Design the bracket that holds an air cylinder beside the turning head of a gluing spindle. The cylinder pushes a lever on the tool below. Datums are the head's axis and the flange face on which the bracket sits; x points to the cylinder.

1. The seat is 128 mm across, with four M8 threads, 18 mm deep, 52 mm from the axis at 30, 90, 270 and 330 degrees from x.
2. A 70 mm sleeve rises through the seat's centre. The bracket must come off along x with the sleeve in place.
3. The cylinder's axis is at x = 148 mm. It stands on four 10 mm spacer sleeves on a 38 mm square, held by M6 screws from below. Its rod is 12 mm.
4. A 46 mm square presser on the rod rises to 2 mm below the seat plane.
5. At 7 bar the 40 mm piston's reaction lifts the bracket with 880 N.
6. An air fitting crosses 13 mm above the seat.
7. Everything turns within a 400 mm circle.
8. Make 150 a year, for dusty halls.

Because the sleeve stays in place, the bracket can't be a closed ring. It is a fork with a 72 mm slot, open away from the cylinder, so it draws off sideways with 1 mm to spare on each side of the sleeve. The fork follows the 128 mm seat and takes the four M8 screws.

A flat profile suits laser cutting from S235 plate. The arm is 58 mm wide and runs into the fork with 20 mm radii. The worst bending is about 60 mm from the axis: 880 N x 88 mm = 77 N m on a section 61 x 10 mm gives 76 MPa, a third of yield. A 6 mm plate would see about 210 MPa, too near the 235 MPa limit.

The presser stops 2 mm under the plate, so the four M6 screws are countersunk from below. The rod passes a 16 mm hole with 2 mm all round. The screw holes, 6.6 and 9 mm, are smaller than the plate is thick, so they are drilled after cutting.

The model, in CadQuery:

```python
"""Cylinder bracket."""

import math
import cadquery as cq


def polar(radius, *angles):
    return [(radius * math.cos(math.radians(a)), radius * math.sin(math.radians(a))) for a in angles]


def corners(x, y):
    return [(x, y), (-x, y), (-x, -y), (x, -y)]


CLEAR = {3: 3.4, 4: 4.5, 5: 5.5, 6: 6.6, 8: 9}
SINK = 2.24
TAIL_D = 70
SEAT_D = 128
BRACKET_SCREWS = polar(52, 30, 90, 270, 330)
CYLINDER_X = 148
ROD_D = 12
CYLINDER_SCREWS = corners(19, 19)
BRACKET_T = 10
BRACKET_W = 58


def bracket_blank():
    """A fork that draws off the sleeve sideways, along x."""
    arm = (
        cq.Workplane("XY")
        .box(CYLINDER_X + BRACKET_W / 2, BRACKET_W, BRACKET_T, centered=(False, True, False))
        .edges("|Z and >X")
        .fillet(5)
    )
    mouth = (
        cq.Workplane("XY")
        .moveTo(-SEAT_D, -TAIL_D / 2 - 1)
        .lineTo(0, -TAIL_D / 2 - 1)
        .threePointArc((TAIL_D / 2 + 1, 0), (0, TAIL_D / 2 + 1))
        .lineTo(-SEAT_D, TAIL_D / 2 + 1)
        .close()
        .extrude(BRACKET_T)
    )
    return (
        cq.Workplane("XY")
        .circle(SEAT_D / 2)
        .extrude(BRACKET_T)
        .union(arm)
        .edges("|Z")
        .edges(cq.selectors.BoxSelector((0, -SEAT_D / 2, -1), (SEAT_D / 2, SEAT_D / 2, BRACKET_T + 1)))
        .fillet(20)
        .cut(mouth)
        .edges("|Z")
        .edges("<X")
        .fillet(3)
    )


bracket = (
    bracket_blank()
    .faces(">Z")
    .workplane(origin=(0, 0, BRACKET_T))
    .pushPoints(BRACKET_SCREWS)
    .hole(CLEAR[8])
    .faces(">Z")
    .workplane(origin=(CYLINDER_X, 0, BRACKET_T))
    .hole(ROD_D + 4)
    .faces("<Z")
    .workplane(origin=(CYLINDER_X, 0, 0))
    .pushPoints(CYLINDER_SCREWS)
    .cskHole(CLEAR[6], SINK * 6, 90)
)

result = bracket
```
